Pressing this part starts a household robot, and a lamp and a remote-control receiver below must see out through it. Heights count from the top of the surrounding panel: the panel is 2.2 mm thick with a 14.5 mm hole; below it a guide bore of 18 mm ends in a floor at -4.5, which has a central hole narrowing from 3.0 to 2.9 mm over 4 mm, and holes for lamp and receiver 6.4 mm to each side. The switch's plunger waits at -10.1, moves 0.3 mm and needs 1.6 N, though a firm thumb may push with 30 N. Dry indoor use, 100,000 a year.

Light has to pass and a thumb has to be carried, so the button is clear polycarbonate, moulded in a mirror-finished cavity. Its 14 mm cap stands 0.3 mm above the panel, where a finger can find it.

A central stem reaches down to the plunger. It is 2.4 mm thick at the tip, so it runs free in the guide hole, and 30 N gives 30 / 4.52 = 6.6 MPa. The skirt round the cap is 1.5 mm thick and stands above lamp and receiver, so it guides their light.

A flange of 17.2 mm under the panel keeps the button in. It has 0.4 mm of room above and 0.7 mm below, so the button always rests on the switch and tolerances can't hold it down. The cost is that a hard push ends on the switch, not on the guide's floor.

CAD program (FreeCAD, mm):

```python
"""Button. Start button and light guide.

z counts from the ground that the robot stands on; the top of the surrounding panel, the brief's zero, lies at z = 77.7.
"""

import FreeCAD as App
import Part
from FreeCAD import Vector

BOARD_T = 1.6
DECK_Z, TRIM_Z = 75.5, 77.7
BUTTON_D = 14
BUTTON_FLANGE = 1.2
BUTTON_PLAY = 0.4  # the button rests on its switch, with this much room beyond each end of its stroke
MAIN_Z = 61


def turned(profile):
    """A profile of (radius, height) revolved about an upright axis."""
    points = [Vector(x, 0, z) for x, z in profile]
    face = Part.Face(Part.makePolygon(points + [points[0]]))
    return face.revolve(Vector(0, 0, 0), Vector(0, 0, 1), 360)


TACT_TOP = MAIN_Z + BOARD_T + 5

r, flange = BUTTON_D / 2, DECK_Z - BUTTON_PLAY - BUTTON_FLANGE
button = turned([(0, TRIM_Z + 0.3), (r - 0.5, TRIM_Z + 0.3), (r, TRIM_Z - 0.2), (r + 0.05, flange + BUTTON_FLANGE), (r + 1.6, flange + BUTTON_FLANGE), (r + 1.6, flange),
                 (r - 1.4, flange), (r - 1.5, TRIM_Z - 1.4), (1.3, TRIM_Z - 1.4), (1.2, TACT_TOP), (0, TACT_TOP)])

result = button
Part.show(result)
```
